We need the finned block of an incubator's evaporator. It hangs in a duct on the chamber's back wall and cools the air that a fan blows down through it.

Four level copper tubes cross it, one above the other at 40 mm pitch, their centres 32 mm from the wall. They measure 9.525 mm when pushed in and are then expanded to 9.74 mm, which must leave them in firm contact.

The duct is 64 mm deep inside. Between the tubes' bends at one end and their brazed joints at the other there is room for a block 354 mm long.

The chamber goes down to 2 °C in a 30 °C room, and about 44 W leak in through the walls, before edge leaks and fan heat. The cooling unit should manage an estimated 120 W. Moisture settles on the block and must run off downwards into a trough. Plan for 1,000 blocks a year.

Air and water both travel downwards, so the fins stand upright and their gaps are open at top and bottom.

There are 101 fins of 0.2 mm 3003-H14 at 3.5 mm pitch, 350.2 mm in all. Each is 60 mm deep and 160 mm high. The 100 gaps between them offer 100 x 2 x (60 x 160 - 4 x 74) mm² = 1.9 m² of surface. Whether that gives the full 120 W has to be tested.

The fins are stamped from strip and stacked. Flanges along the front and rear edges set the pitch and close the gaps there, so air that enters at the top stays between the fins to the bottom. The 60 mm depth leaves about 2 mm to the wall and to the duct's front.

Each tube hole is 9.7 mm and has a collar as long as the gap. The tube slides in with 0.17 mm clearance and, once expanded, presses on collars along the whole block.

The model, in CadQuery:

```python
"""Fin pack, drawn standing on its end: the tubes run along z and the first fin lies on z = 0.

In the duct y points up and x runs from front to back; the tubes' centres are on x = 0.
"""

import cadquery as cq

ROW_PITCH = 40
FIN, FIN_T, FIN_PITCH, FINS = (60, 160), 0.2, 3.5, 101
COIL_L = (FINS - 1) * FIN_PITCH + FIN_T
TUBE_HOLE = 9.7

# the air between two flanged and collared fins
gap = (
    cq.Workplane("XY")
    .rect(FIN[0] - 2 * FIN_T, FIN[1])
    .rarray(1, ROW_PITCH, 1, 4)
    .circle(TUBE_HOLE / 2 + FIN_T)
    .extrude(FIN_PITCH - FIN_T)
)
gaps = (
    cq.Workplane("XY")
    .pushPoints([(0, 0, FIN_T + k * FIN_PITCH) for k in range(FINS - 1)])
    .eachpoint(lambda loc: gap.val().moved(loc))
)

pack = (
    cq.Workplane("XY")
    .rect(*FIN)
    .rarray(1, ROW_PITCH, 1, 4)
    .circle(TUBE_HOLE / 2)
    .extrude(COIL_L)
    .cut(gaps)
)

result = pack
```
